Subject: sheets for the magnet-carrying core of a servo motor's rotor. One core is 180 long; 1,500 cores take 540,000 sheets a year.

The core is shrunk onto a 50 h6 shaft with a keyway 8 wide and 3 deep. Outside, it carries eight rows of glued magnets, 32 wide, whose undersides are curved to a 92.5 diameter. They must be easy to place by hand. The stator round them has twelve slots. The motor trims blades slowly, so cogging has to be low, and one stamping tool must do for the whole core. It passes on 140 N m at peak, at up to 2,000 rpm, and low inertia is welcome.

One die has to give a smooth motor. Twelve slots and eight poles cog 24 times a turn, every 15 degrees; two halves of the core set 7.5 degrees apart cancel most of it. So I place the poles 3.75 degrees off the locating tab. Turn half the sheets over, and the step appears.

The sheets are stamped from 0.5 electrical steel with bonding varnish. The bore is 49.94, for a light shrink fit. A tab 7.9 wide and 2.5 high enters the keyway; even if it took all 140 N m alone, its flank would see about 16 MPa.

Eight ribs, 3.2 wide and 1 high, part the magnets with about 0.2 to spare on each side, so they can be placed by feel. Eight 12 mm holes cut the inertia. They lie under the pole middles, where little flux runs round the core.

The part in OpenSCAD (millimetres):

```openscad
// Rotor lamination.

$fn = 192;

SHEET = 0.5;
CORE_SEAT_D = 50;
CORE_TAB_W = 7.9;
CORE_TAB_H = 2.5;
CORE_TAB_R = 0.5;
POLES = 8;
SKEW = 7.5;
CORE_D = 92.5;
CORE_SHRINK = 0.06;
CORE_RIB_W = 3.2;
CORE_RIB_H = 1;
CORE_RIB_R = 0.3;
CORE_HOLE_D = 12;
CORE_HOLE_R = 35.5;
CORE_BORE = CORE_SEAT_D - CORE_SHRINK;

module rounded_rectangle(x, y, r) {
    offset(r = r)
        square([x - 2 * r, y - 2 * r], center = true);
}

module polar(radius, start) {
    for (i = [0 : POLES - 1])
        rotate(start + i * 360 / POLES)
            translate([radius, 0])
                children();
}

module lamination() {
    linear_extrude(height = SHEET) {
        difference() {
            union() {
                circle(d = CORE_D);
                polar(CORE_D / 2, SKEW / 2 + 180 / POLES)
                    rounded_rectangle(2 * CORE_RIB_H, CORE_RIB_W, CORE_RIB_R);
            }
            polar(CORE_HOLE_R, SKEW / 2)
                circle(d = CORE_HOLE_D);
            circle(d = CORE_BORE);
        }
        translate([CORE_SEAT_D / 2, 0])
            rounded_rectangle(2 * CORE_TAB_H, CORE_TAB_W, CORE_TAB_R);
    }
}

lamination();
```
